Handle that seats a drive tray in its cage and draws it out; 200,000 a year. Datum: pivot axis at mid-height, x right, y rearward, handle shut.
- Pivot: 2 mm pin in a room 11.6 high, rear wall at y = 3.0 right of x = 1.0; left of that it is free to y = 8.8. A wall at x = 1.0 stops the swing at 50°; what pulls on the cage must then lie right of x = −4.6.
- Cage wall: inner face x = −5.45, edge to pull on at y = 1.7, front edge at y = −2.8. In by 4 mm, out by 3.
- Rest: y = −3.0, x 42 to 46. A fixed face begins at x = 46.
- Pawl: beak from x = 43.8 rightward, rear face at y = 0, 6 high; it withdraws past x = 45.5.
- Lens: 9.75 × 1.3, lug 1.2 wide, at x = 34. Light comes from an 8.4 mm guide ending at y = −1.6.
- Air enters behind it from x = 5.5 to 28.5.
- Opening spring: torsion coil round the pivot, 4.3 inside, 5.1 outside, from 5.4 to 3.4 below mid-height. One leg presses on the handle's back at y = −3.0, out to x = 5.8; the other bears on the room's rear wall.
- Loads: 20 N at the grip; 167 N on the cage edge if blocked.

The lens seat decides the material. There, 20 N at 11.6 mm bends two strips of about 2.5 × 2.5: 232 / 5.2 = 45 MPa, not counting the boss behind. That is too near the strength of an unfilled plastic, so the handle is PBT-GF30 V0.

The hook reaches to x = −8.3, 2.85 behind the cage wall. It catches at about 38° and draws the tray in by 4.8. At 50° its outermost point is at x = −4.0. The bevelled heel meets the cage's front edge at 14° and has pushed the tray out by 3.9 at 50°.

The face is 15 high for the hand but only 7.6 at the waist, which leaves air slots above and below. A spine 3 wide behind the waist restores its stiffness. The tongue overlaps the pawl by 1.0 and has a 45° ramp to push it aside.

The mould parts at half height; one slide forms the face and lens seat.

The model, in CadQuery:

```python
"""Handle."""

import cadquery as cq

HEIGHT = 15
DRAFT = 0.6
EDGE = 0.9
BORE_D = 2.2
ROOM_H = 11.6
PLAY = 0.15
HEEL_X, TIP_X, GROOVE_X, GROOVE = -5.2, 45.6, 43, 0.5
HANDLE_FACE, HANDLE_BACK, BOSS_BACK, BOSS_H = -5.5, -3, -2, 11
WAIST_X, WAIST_SLOPE, WAIST_H = (5.5, 28.5), 3, 7.6
WAIST_BEVEL = 1  # lets the air in behind the waist
PANEL_X, PANEL_H, PANEL_DEPTH = (-1.7, 7.6), 12, 0.5
LENS_X = 34
LENS_D = 10
LENS_T = 1.3
LENS_SUNK = 0.9
LIGHT_D = 8.4
LUG_X = (-4.75, -3.6)
LUG_W = 1.2
HUB_R, HUB_H, SLEEVE_R, SPINE_Y, SPINE_H = 2.6, 6, 2, 2, 3
HUB = [(-2.5, -3.5), (1.5, -3.5), (1.5, 1), (-1, 2), (-3.4, 3.9), (-4.9, 1.8), (-2.5, -2.4)]
HOOK, HOOK_H = [(-2.3, 1.7), (-2.3, 3.1), (-6, 6.4), (-8.3, 2.9), (-8.3, 1.7)], 8  # it bears in a slot of the cage with its front face
HEEL = [(-3.5, HANDLE_BACK), (HEEL_X, -4.5)]  # the bevelled end bears on the cage's front edge, taken as 4.5 before the slot
TONGUE = [(41.2, -3.2), (43, -3.2), (43, 0.2), (44.8, 0.2), (44.8, 0.7), (43.4, 2.1), (41.2, 2.1)]
PAWL_H = 6
SLIDING_H = ROOM_H - 2 * PLAY


def across(y):
    """Workplane across the tray at y; it faces the front."""
    return cq.Workplane("XZ", origin=(0, y, 0))


def span(plane, u, v):
    """Rectangle on the workplane from u[0] to u[1] and from v[0] to v[1]."""
    return plane.moveTo(u[0], v[0]).rect(u[1] - u[0], v[1] - v[0], centered=False)


def outline(points):
    """Closed outline, seen along the handle's height."""
    return cq.Workplane("XY").polyline(points).close()


(left, right), high, low = WAIST_X, HEIGHT / 2, WAIST_H / 2
edge = [(HEEL_X - 1, high), (left, high), (left + WAIST_SLOPE, low), (right - WAIST_SLOPE, low), (right, high), (TIP_X + 1, high)]

# face plate with its waist, through which the air comes in
handle = (
    across(HANDLE_BACK + 1)
    .polyline([(x, -z) for x, z in edge] + edge[::-1])
    .close()
    .extrude(HANDLE_BACK + 1 - HANDLE_FACE)
    .faces("<Y")
    .edges("not(<X or >X)")
    .chamfer(EDGE)
)
# square end
handle = handle.union(span(across(HANDLE_FACE), (HEEL_X - 1, PANEL_X[0]), (-high, high)).extrude(-EDGE))
handle = handle.intersect(
    outline([(HEEL_X, HANDLE_FACE - 1), (TIP_X, HANDLE_FACE - 1), (TIP_X, HANDLE_BACK), *HEEL])
    .extrude(high, both=True, taper=DRAFT)
)
handle = handle.cut(
    cq.Workplane("YZ", origin=(left + WAIST_SLOPE, 0, 0))
    .pushPoints([(HANDLE_BACK, z) for z in (-low, low)])
    .polygon(4, 2 * WAIST_BEVEL)
    .extrude(right - left - 2 * WAIST_SLOPE)
)

# behind it: lens boss, spine, hub with the cam's hook, sleeve and latch tongue
inside = HANDLE_BACK - 0.5
boss = span(cq.Workplane("XY"), (right - 1, GROOVE_X - 0.5), (inside, BOSS_BACK)).extrude(BOSS_H / 2, both=True, taper=DRAFT)
spine = outline(
    [(0, inside), (right + 0.5, inside), (right + 0.5, BOSS_BACK), (right - 4, SPINE_Y), (0, SPINE_Y)]
).extrude(SPINE_H / 2, both=True)
handle = (
    handle.union(boss)
    .union(spine)
    .union(outline(HUB).extrude(HUB_H / 2, both=True))
    .union(cq.Workplane("XY").circle(HUB_R).extrude(HUB_H / 2, both=True))
    .union(outline(HOOK).extrude(HOOK_H / 2, both=True, taper=DRAFT))
    .union(cq.Workplane("XY").circle(SLEEVE_R).extrude(SLIDING_H / 2, both=True, taper=DRAFT))
    .union(outline(TONGUE).extrude(PAWL_H / 2, both=True))
    .cut(cq.Workplane("XY").circle(BORE_D / 2).extrude(HEIGHT / 2, both=True))
)

# face: lens seat, groove at the tip, and the panel that sinks toward the heel
handle = (
    handle.cut(across(HANDLE_FACE).moveTo(LENS_X, 0).circle(LENS_D / 2).extrude(-(LENS_SUNK + LENS_T)))
    .cut(across(HANDLE_FACE).moveTo(LENS_X, 0).circle(LIGHT_D / 2).extrude(-(BOSS_BACK - HANDLE_FACE)))
    .cut(
        span(across(BOSS_BACK), (LENS_X + LUG_X[0] - PLAY, LENS_X), (-LUG_W / 2 - PLAY, LUG_W / 2 + PLAY))
        .extrude(BOSS_BACK - HANDLE_FACE)
    )
    .cut(cq.Workplane("XY", origin=(GROOVE_X, HANDLE_FACE, 0)).box(GROOVE, 2 * GROOVE, HEIGHT))
)
for z in (-high, high):
    handle = handle.cut(
        cq.Workplane("XY", origin=(GROOVE_X, (HANDLE_FACE + HANDLE_BACK) / 2, z))
        .box(GROOVE, HANDLE_BACK - HANDLE_FACE, 2 * EDGE)
    )
length, half = PANEL_X[1] - PANEL_X[0], PANEL_H / 2
slope = cq.Plane(origin=(PANEL_X[1], HANDLE_FACE, 0), xDir=(length, -PANEL_DEPTH, 0), normal=(-PANEL_DEPTH, -length, 0))
panel = [(-length, -half), (-WAIST_SLOPE, -half), (0, 1.5 - low), (0, low - 1.5), (-WAIST_SLOPE, half), (-length, half)]
floor = cq.Face.makeFromWires(cq.Wire.makePolygon([slope.toWorldCoords(p) for p in panel], close=True))
handle = handle.cut(cq.Workplane(obj=cq.Solid.extrudeLinear(floor, cq.Vector(0, -2 * PANEL_DEPTH, 0))))

result = handle
```
